Under the rear of a 110 kg bench instrument, two bought rubber feet, 22 mm high with M8 studs 16 mm long, need something solid to screw into. From the bench up, each foot's top is at 22 mm and the underside of the 3.4 mm steel floor that carries the load is at 58.6 mm; the nearest skirt of that floor stands 38.6 mm from the foot's axis. Nearer still, at the left foot only, is an M4 nut pressed into the floor before the boss is welded: it is 7.9 mm across, stands 2 mm below the floor, and its centre is 18.7 mm from the foot's axis, towards the front. If the instrument rocks on two feet, one bears about 55 kg, and dragging it over the bench adds a side force of 0.6 times that. The yearly need is 300.

The gap between foot and floor is 36.6 mm, and that is the boss's length. It is turned from 25.4 mm S235 bar, which welds readily to the steel floor, and the skirt still leaves 26 mm for the torch. The nut at the left foot is only 2 mm from the bar, and a bead there would run into it. That boss is therefore welded at its rear and sides only, and the quarter that faces the nut stays bare, which keeps the weld's toe on the bar 9 mm from the nut.

The side force is 0.6 x 540 = 324 N. It acts at the bench, 58.6 mm below the floor, and makes 19 N m. With the M8 hole through it, the bar's section modulus is about 1,590 mm³, so bending and weight together stress it with 13 MPa. The foot's stud engages over its full 16 mm, two diameters. The thread runs right through, so the tap need not stop at a blind end. The lower edge has a 0.5 mm chamfer.

The model, in CadQuery:

```python
"""Rear foot boss, upright, with z = 0 on the foot's top, 22 mm above the bench."""

import cadquery as cq

PLATE = 3.42
FOOT_H = 22
BASE_TOP = 62

length = BASE_TOP - PLATE - FOOT_H

boss = (
    cq.Workplane("XY")
    .circle(12.7)
    .circle(8 / 2)
    .extrude(length)
    .faces("<Z")
    .edges("%CIRCLE")
    .edges(cq.selectors.RadiusNthSelector(-1))
    .chamfer(0.5)
)

result = boss
```
